- Covers the cooling-air holes on top of a helicopter's nose and lets in 45 m³/h of air.
- Datum: mast axis x = 0, x aft; centreline y = 0; ground z = 0.
- Body skin underneath, height on the centreline at x: 267 at −455; 303 at −415; 333 at −370; 364 at −312; 383 at −275; 399 at −235; 417 at −180. It falls 4° to each side.
- Air holes: 18 mm, ten of them, 16 mm either side of the centreline, x −336 to −248.
- Fixing: M3 threads under the skin at x −360 and −228, y ±6.5, square to the skin, which climbs aft there at 29° and 20°.
- Must come off from above with a hex key.
- Dry weather, cut grass, 0 to 40 °C, vibration. 50 a year.

Air must enter above the ten holes, so the cowl is a hood, 68 mm wide at most, which covers them with room at the sides. Its top climbs more gently than the skin. It is tall at the nose and runs out to about 4 mm at x = −176, so the step at the rear is small.

Nine slots of 6 × 44 mm in the top give about 2,330 mm². At 45 m³/h the air enters at 5.4 m/s. Whether the slots keep out enough cut grass is to be tested. Rain would get in, which the dry-weather brief allows.

The lower edge has to follow a skin that curves lengthwise and falls to both sides. Powder-printed PA12 takes that shape directly, with a 1.5 mm wall and no tool.

Two solid pads, 28 mm wide, stand on the hood's centreline at x −360 and −228. They rest on the skin and seat the screw heads 2.5 mm above it. A 6.6 mm shaft over each head lets screw and key in from above, along the screw's own slant.

The part in CadQuery (millimetres):

```python
"""Nose cowl."""

import math

import cadquery as cq

SHELL_ROWS = [
    (-455, 210, 226, 238, 267, 14, 31, 18),
    (-415, 189, 225, 241, 303, 28, 60, 38),
    (-370, 185, 232, 250, 333, 42, 82, 48),
    (-312, 184, 243, 264, 364, 54, 100, 53),
    (-275, 166, 251, 279, 383, 62, 109, 55),
    (-235, 147, 253, 300, 399, 78, 117, 57),
    (-180, 142, 249, 326, 417, 92, 124, 59),
    (-110, 140, 239, 342, 433, 98, 129, 61),
    (-10, 139, 227, 350, 446, 99, 130, 62),
    (105, 139, 217, 357, 452, 99, 129, 61),
    (150, 142, 217, 356, 453, 94, 126, 59),
    (200, 176, 236, 350, 454, 86, 119, 56),
    (250, 217, 268, 356, 453, 74, 109, 52),
    (295, 248, 293, 362, 450, 60, 98, 47),
    (355, 266, 308, 358, 439, 47, 83, 41),
    (420, 269, 314, 350, 420, 38, 68, 35),
    (470, 270, 316, 345, 400, 34, 59, 32),
    (512, 270, 317, 344, 387, 31, 53, 30),
    (560, 272, 318, 344, 383, 29, 49, 29),
    (650, 283, 322, 346, 378, 26, 42, 26),
    (756, 301, 328, 348, 374, 22, 32, 22),
]
NOSE_X, NOSE_Z = -478, 238
SHELL_END = SHELL_ROWS[-1][0]
SHELL_DRAFT = 4
FLANK_TUCK = 0.97  # width at the lower crease over that at the upper one
COWL_TABS = (-360, -228)
TAB_SCREW_Y = 6.5
COWL_ROWS = [(-464, 349, 19), (-420, 364, 29), (-370, 379, 33), (-310, 393, 34), (-250, 407, 34), (-176, 422, 32)]
COWL_FRONT, COWL_RAKE, COWL_WALL, COWL_EDGE = (-461, 270), 6, 1.5, 8
VENTS, VENT = range(-342, -240, 12), (6, 44)  # the air inlet in its top
BOTH = (1, -1)


def shell_row(x):
    """The shell's sizes at x, on curves that pass through its rows and never overshoot them."""
    k = min(max(sum(r[0] <= x for r in SHELL_ROWS) - 1, 0), len(SHELL_ROWS) - 2)

    def rate(i, j):
        i = min(max(i, 0), len(SHELL_ROWS) - 2)
        return (SHELL_ROWS[i + 1][j] - SHELL_ROWS[i][j]) / (SHELL_ROWS[i + 1][0] - SHELL_ROWS[i][0])

    def slope(i, j):
        p, q = rate(i - 1, j), rate(i, j)
        return 2 * p * q / (p + q) if p * q > 0 else 0

    a, b = SHELL_ROWS[k : k + 2]
    h = b[0] - a[0]
    t = (x - a[0]) / h
    return [
        (1 + 2 * t) * (1 - t) ** 2 * a[j]
        + t * (1 - t) ** 2 * h * slope(k, j)
        + t * t * (3 - 2 * t) * b[j]
        + t * t * (t - 1) * h * slope(k + 1, j)
        for j in range(1, 8)
    ]


def shell_corners(x, past=0):
    """The six corners of the right half's section at x, from keel to back, and so far past the seam."""
    keel, low, high, back, belly, flank, shoulder = shell_row(x)
    lean = math.tan(math.radians(SHELL_DRAFT))
    return [
        cq.Vector(x, y, z)
        for y, z in (
            (-past, keel - lean * past),
            (belly, keel + lean * belly),
            (FLANK_TUCK * flank, low),
            (flank, high),
            (shoulder, back - lean * shoulder),
            (-past, back + lean * past),
        )
    ]


def shell_curves(corners):
    """Control points of a section: full curves at belly and shoulder, and a soft crease above and below the flank."""
    c = corners
    b, d, e = (c[i] + (c[i + 1] - c[i]) * share for i, share in ((1, 0.65), (2, 0.5), (3, 0.22)))
    a, f = (c[i] + (c[j] - c[i]) * (0.5 * c[i].y / (c[i].y - c[j].y)) for i, j in ((1, 0), (4, 5)))
    return [(c[0], a), (a, c[1], b), (b, c[2], c[2], d), (d, c[3], c[3], e), (e, c[4], f), (f, c[5])]


def shell_body():
    """The right half of the fuselage as a solid."""
    first, past = SHELL_ROWS[0][0], 1
    stations = [first + 8, first + 20, *range(first + 35, SHELL_END - 20, 22), SHELL_END]
    root = shell_corners(first, past)
    nose = [
        [
            cq.Vector(
                NOSE_X + (first - NOSE_X) * f * f,
                p.y * f if p.y > 0 else p.y,
                NOSE_Z + (p.z - NOSE_Z) * f,
            )
            for p in root
        ]
        for f in (0.08, 0.25, 0.45, 0.65, 0.83, 1)
    ]
    sections = nose + [shell_corners(x, past) for x in stations]
    wires = [
        cq.Wire.assembleEdges(
            [cq.Edge.makeBezier(list(points)) for points in shell_curves(c)] + [cq.Edge.makeLine(c[5], c[0])]
        )
        for c in sections
    ]
    right = cq.Workplane(origin=(-500, 0, 100)).box(1300, 200, 400, centered=False)
    return cq.Workplane(obj=cq.Solid.makeLoft(wires)).intersect(right, clean=False).val()


def seam_place(x):
    """The place on the seam at x, on the skin, with z pointing out."""
    ahead, here, behind = (shell_corners(x + d)[5] for d in (-5, 0, 5))
    along = (behind - ahead).normalized()
    return cq.Location(cq.Plane(here, along, along.cross(cq.Vector(0, 1, 0))))


def seam_screw(place, side, height=0):
    """The place of a seam screw on one half: square to the skin, and so high above it."""
    drop = TAB_SCREW_Y * math.tan(math.radians(SHELL_DRAFT))
    return (
        place
        * cq.Location(cq.Vector(0, side * TAB_SCREW_Y, -drop), cq.Vector(1, 0, 0), -side * SHELL_DRAFT)
        * cq.Location(cq.Vector(0, 0, height))
    )


COWL_SEAMS = [seam_place(x) for x in COWL_TABS]


def cowl_body(wall):
    rows = COWL_ROWS[:-1] + [(COWL_ROWS[-1][0] - wall, *COWL_ROWS[-1][1:])]
    r = COWL_EDGE - wall
    sections = []
    for x, top, half in rows:
        y, z = half - wall, top - wall
        sections.append(
            cq.Workplane("YZ", origin=(x, 0, 0))
            .moveTo(-y, z - r)
            .lineTo(-y, 250)
            .lineTo(y, 250)
            .lineTo(y, z - r)
            .tangentArcPoint((-r, r))
            .lineTo(r - y, z)
            .tangentArcPoint((-r, -r))
            .close()
            .val()
        )
    rake = math.radians(COWL_RAKE)
    front = cq.Plane(
        origin=(COWL_FRONT[0] + wall, 0, COWL_FRONT[1]),
        xDir=(0, 1, 0),
        normal=(math.cos(rake), 0, -math.sin(rake)),
    )
    return (
        cq.Workplane(obj=cq.Solid.makeLoft(sections))
        .intersect(cq.Workplane(front).rect(600, 600).extrude(600), clean=False)
        .edges()
        .filter(lambda e: abs(front.toLocalCoords(e.Center()).z) < 1e-3 and e.Center().z > 260)
        .fillet(6 - wall)
    )


COWL_SEAT = 2.5  # from the shell to the heads of the cowl's screws

cowl = cowl_body(0).cut(cowl_body(COWL_WALL))

vents = (
    cq.Workplane(origin=(0, 0, 340))
    .pushPoints([(x, 0) for x in VENTS])
    .rect(*VENT)
    .extrude(90)
    .edges("|Z")
    .fillet(2.5)
)
cowl = cowl.cut(vents)

tab = (
    cq.Workplane(origin=(0, 0, -4))
    .rect(11, 2 * (TAB_SCREW_Y + 7.5))
    .extrude(70)
    .edges("|Z")
    .fillet(5)
    .val()
)
for seam in COWL_SEAMS:
    cowl = cowl.union(cowl_body(COWL_WALL / 2).intersect(cq.Workplane(obj=tab.moved(seam))))

seat = shell_body().translate(cq.Vector(0, 0, 0.1))
cowl = cowl.cut(cq.Workplane(obj=seat)).cut(cq.Workplane(obj=seat.mirror("XZ")))

screw = (
    cq.Workplane("XZ")
    .polyline([(0, -4), (1.8, -4), (1.8, 0), (3.3, 0), (3.3, 70), (0, 70)])
    .close()
    .revolve(360, (0, 0), (0, 1))
    .val()
)
for seam in COWL_SEAMS:
    for side in BOTH:
        cowl = cowl.cut(cq.Workplane(obj=screw.moved(seam_screw(seam, side, COWL_SEAT))))

result = cowl
```
